- The skin over a cell counter's run key and status lamp: it shows them, seals them from ethanol wipes and passes on the finger's press.
- Datum: key centre; x toward the user, y outward along the housing.
- Lies flush in a flat recess 0.2 mm deep, x −63.2 to 33.2, y −31.7 to 31.2; the outer edge bows out another 3 mm in the middle.
- Under the key the housing is dished, 22 mm across and 0.55 deep below the recess. The button's top is 0.3 below the recess floor; it clicks at 2.6 N after 0.2 mm.
- Total press under 6 N, with a gloved finger.
- A 3 mm green lamp sits at x −18, y 0, behind a clear disc that is stuck to this part's underside.
- 800 a year.

The press has to pass through an unbroken skin, so the key gets no hole. A polyester film 0.2 mm thick fills the recess and bends over the dish. It must go down 0.5 mm to reach the click. As a clamped disc of 11 mm radius it should add about 1.4 N to the switch's 2.6 N, so 4 N in all, to be tested. At 0.4 mm it would add about 6 N and fail.

The adhesive stops short of the dish, so that the film can move freely there.

The outline is 96 x 62.5 mm plus the 3 mm bow, which leaves 0.2 mm round it for placing by hand. Its corners have 0.5 mm radii. A slot of 5 x 2 mm shows the lamp, with the clear disc closing it from below. Laser cutting needs no die, and printing gives the colour.

The part in CadQuery (millimetres):

```python
"""Right panel. The key's centre is at x 15, y 80 here, and the underside at z 0."""

import cadquery as cq

PANEL_HALF = 48
PANEL_T = 0.2
PANEL_IN = 48.5
PANEL_BOW = 3
RIGHT_PANEL = 111
STATUS = (-3, 80)
STATUS_SLOT = (2, 5)


film = (
    cq.Workplane("XY")
    .moveTo(PANEL_HALF, PANEL_IN)
    .lineTo(PANEL_HALF, RIGHT_PANEL)
    .threePointArc((0, RIGHT_PANEL + PANEL_BOW), (-PANEL_HALF, RIGHT_PANEL))
    .lineTo(-PANEL_HALF, PANEL_IN)
    .close()
    .extrude(PANEL_T)
    .edges("|Z")
    .fillet(0.5)
    .faces(">Z")
    .workplane(origin=(0, 0, 0))
    .center(*STATUS)
    .slot2D(STATUS_SLOT[1], STATUS_SLOT[0], 90)
    .cutThruAll()
)

result = film
```
